Forty a year of these: a short axle that carries one rear wheel of a pipe robot, in damp air. Distances run inward from its outer end, which is level with the wheel's inner face.

- 0 to 5.4: nylon hub, D-shaped bore 2.93 with a 0.5 flat, countersunk from Ø3 at 5.1 to Ø3.6 at 5.4, and a Ø1 cross hole at 3.8, square to that flat
- 5.5 to 7.0: outer nylon wall, bore 3.07
- 7.25 to 11.25: driven gear with a D-shaped bore of 3.03, already in place when the axle is pushed in from outside
- 11.5 to 13.0: inner nylon wall, bore 3.07

The hub stops the axle moving inward. Something must stop it coming out again, and come off for service. The wheel's middle lies 2 mm beyond the outer end and may take 10 N square to the axle. Torque reaches 0.05 N m.

The axle turns in plain nylon bores in the damp, so I take ground stainless 303 rod, Ø3, which gives the bearing surface as bought. It is turned to 15 mm, with two flats milled and one hole drilled.

The 10 N knock bends it by 10 × 8.25 = 83 N mm in the middle of the outer wall, or 31 MPa. At the Ø1 pin hole it is 58 N mm on about 1 mm³, or 58 MPa, which 303 carries easily.

One flat, 5.1 mm long, takes the hub. The other starts at 7.0 mm and runs out to the inner end, because the gear has to pass onto it from there. Between them the axle stays fully round, just where the outer wall carries the wheel's load.

A groove of Ø1.9 at 13.3 mm takes a standard 0.5 mm clip, 0.3 mm clear of the inner wall. Both ends are chamfered by 0.3 mm for entry.

The model, in build123d:

```python
"""Rear axle. Its outer end lies on z = 0, and inward is -z."""

from build123d import *

HANG = (Align.CENTER, Align.CENTER, Align.MAX)
LEAD_IN = 0.3
HUB_FLANGE = 3
HUB_NECK = 2.4
HUB_L = HUB_FLANGE + HUB_NECK
HUB_PIN = 3.8
HUB_PIN_D = 1
AXLE_D = 3
FLAT_DEPTH = 0.5
REAR_AXLE_L = 15
END_PLAY = 0.1  # between the hub and the outer wall
CLIP_GROOVE_D = 1.9
CLIP_GROOVE_W = 0.55
CLIP_PLAY = 0.3
TUB_W = 50
WALL = 1.5
CHANNEL = 4.5
PIN_L = CHANNEL + 2 * WALL
INNER_Y = TUB_W / 2 - PIN_L  # inner face of the inner walls
WHEEL_Y = TUB_W / 2 + END_PLAY + HUB_L  # inner face of the wheels, and outer end of the axles
HUB_FLAT, GEAR_FLAT = HUB_L - LEAD_IN, HUB_L + END_PLAY + WALL  # between its two flats an axle is round, in the outer wall
CLIP_GROOVE = WHEEL_Y - INNER_Y + CLIP_PLAY  # from the axle's outer end


def block(x0, x1, y0, y1, z0, z1, mode=Mode.ADD):
    """A box between two corners, in the part that is being built."""
    with Locations(((x0 + x1) / 2, (y0 + y1) / 2, (z0 + z1) / 2)):
        Box(abs(x1 - x0), abs(y1 - y0), abs(z1 - z0), mode=mode)


def rod(d, z0, z1, *places, mode=Mode.ADD):
    """Upright cylinders from z0 to z1, in the part that is being built."""
    with Locations(*[(x, y, (z0 + z1) / 2) for x, y in places or [(0, 0)]]):
        Cylinder(d / 2, abs(z1 - z0), mode=mode)


def rod_x(d, x0, x1, *places, mode=Mode.ADD):
    """Lengthwise cylinders from x0 to x1, at places (y, z)."""
    with Locations(*[((x0 + x1) / 2, y, z) for y, z in places]):
        Cylinder(d / 2, abs(x1 - x0), rotation=(0, 90, 0), mode=mode)


length = REAR_AXLE_L
grooved = True

with BuildPart() as shaft:
    Cylinder(AXLE_D / 2, length, align=HANG)
    chamfer(shaft.edges().filter_by(GeomType.CIRCLE), LEAD_IN)
    if grooved:
        rod(AXLE_D, -CLIP_GROOVE - CLIP_GROOVE_W, -CLIP_GROOVE, mode=Mode.SUBTRACT)
        rod(CLIP_GROOVE_D, -CLIP_GROOVE - CLIP_GROOVE_W, -CLIP_GROOVE)
    for start, end in ((0, HUB_FLAT), (GEAR_FLAT, length)):
        block(AXLE_D / 2 - FLAT_DEPTH, AXLE_D, -AXLE_D, AXLE_D, -end, -start, Mode.SUBTRACT)
    rod_x(HUB_PIN_D, -AXLE_D, AXLE_D, (0, -HUB_PIN), mode=Mode.SUBTRACT)

result = shaft.part
```
